Four sprung studs pull a cold plate onto a processor, 300 N each, and this part carries their load to the plate. It may weigh 100 g.

Datum: centre of the plate's contact face, z up.
- Plate: flange 57 x 74 mm, corners 10 mm, top at z = 3.5, with M3 threads at ±25, ±24. Above it a cover of 41 x 68 mm, corners 5 mm, rises to z = 7.5.
- Studs at ±31, ±51.5, 6 mm across, coming from below and found blind. Their nuts, 10.5 mm across, need a seat at z = 5.5.
- At each stud a plastic clip sits on the same level. Its two legs, up to 3.5 mm wide and 1.1 mm thick, pass 6.1 mm before and behind the stud, lengthwise, and catch at z = -0.1. A 2 mm peg points down 7 mm outward of the stud.

It stays dry, in a server at room humidity. Make 2,000 a year.

Strength at low weight decides the material. In 6061-T6 the frame weighs about 78 g; steel would weigh nearly three times that. It is milled from plate and anodised black.

It is 5.5 mm thick, from the nuts' seat down to the level where the clips catch. A pocket 3.5 mm deep takes the flange with 0.2 mm of play and leaves a 2 mm lip that presses on it; the window clears the cover by 0.2 mm. Beside the pocket stand two rails 11.3 mm wide. Alone they would see 600 N × 14.3 mm / 114 mm³ = 75 MPa, of 240. The slots raise the stress locally, so a load test confirms it.

The ends beside the studs lie 6 mm beyond them, where the outer clip legs catch. The inner legs pass through 16 x 2 mm slots. Stud holes are 6.4 mm, opened to 9 mm funnels below to find the studs. Countersunk holes at ±25, ±24 keep the screws flush.

CAD program (CadQuery, mm):

```python
"""Frame."""

from math import copysign
import cadquery as cq

PLATE_W = 57
PLATE_L = 74
PLATE_R = 10
FLANGE_T = 3.5
CROWN_W = 41
CROWN_L = 68
CROWN_R = 5
FRAME_W, FRAME_L, FRAME_T, EAR_L, WINDOW_GAP = 80, 118, 5.5, 115, 0.2
TONGUE_W, NOTCH_W, NOTCH_H, CLIP = 36, 4, 4, 4.5
NOTCH_R = 0.8  # the square notches keep the radius of the smallest cutter
STUD_X, STUD_Y = 31, 51.5
STUDS = [(STUD_X, STUD_Y), (-STUD_X, STUD_Y), (-STUD_X, -STUD_Y), (STUD_X, -STUD_Y)]
STUD_HOLE, FUNNEL_D, PEG_HOLE, PEG_X = 6.4, 9, 2.2, 7
PEGS = [(x + copysign(PEG_X, x), y) for x, y in STUDS]
SLOT_X, SLOT_L, SLOT_W = 29.5, 16, 2
LEG_Y = EAR_L / 2 - STUD_Y  # from a stud to the frame's end, and to its slot
SLOTS = [(i * SLOT_X, j * (STUD_Y - LEG_Y - SLOT_W / 2)) for i in (1, -1) for j in (1, -1)]
SCREW_X, SCREW_Y = 25, 24
SCREWS = [(i * SCREW_X, j * SCREW_Y) for i in (1, -1) for j in (1, -1)]
SCREW_HOLE = 3.4
SINK_D = 6.3


def frame_blank(radius=NOTCH_R):
    """Both ends are alike: a tongue between two notches, one square ear and one clipped."""
    w, ear, tongue, notch = FRAME_W / 2, EAR_L / 2, TONGUE_W / 2, FRAME_L / 2 - NOTCH_H
    half = [(tongue + NOTCH_W, ear), (tongue + NOTCH_W, notch), (tongue, notch), (tongue, FRAME_L / 2)]
    end = [(w, ear - CLIP), (w - CLIP, ear), *half, *[(-x, y) for x, y in reversed(half)], (-w, ear)]
    return (
        cq.Workplane("XY")
        .polyline(end + [(-x, -y) for x, y in end])
        .close()
        .extrude(FRAME_T)
        .edges("|Z")
        .filter(lambda e: abs(abs(e.Center().y) - notch) < 0.01)
        .fillet(radius)
    )


def rounded_block(width, length, radius, height):
    """A block on the XY plane with rounded upright edges."""
    return cq.Workplane("XY").rect(width, length).extrude(height).edges("|Z").fillet(radius)


window = rounded_block(CROWN_W + 2 * WINDOW_GAP, CROWN_L + 2 * WINDOW_GAP, CROWN_R + WINDOW_GAP, FRAME_T)
# pocket for the base's flange
pocket = rounded_block(PLATE_W + 2 * WINDOW_GAP, PLATE_L + 2 * WINDOW_GAP, PLATE_R + WINDOW_GAP, FLANGE_T)

bottom = cq.Workplane("XY").workplane(invert=True)
top = cq.Workplane("XY", origin=(0, 0, FRAME_T))

frame = frame_blank().cut(window).cut(pocket)
frame = frame.copyWorkplane(top).pushPoints(SLOTS).slot2D(SLOT_L, SLOT_W).cutThruAll()
frame = frame.copyWorkplane(bottom).pushPoints(STUDS).cskHole(STUD_HOLE, FUNNEL_D, 90)
frame = frame.copyWorkplane(top).pushPoints(PEGS).hole(PEG_HOLE)
frame = frame.copyWorkplane(top).pushPoints(SCREWS).cskHole(SCREW_HOLE, SINK_D, 90)

result = frame
```
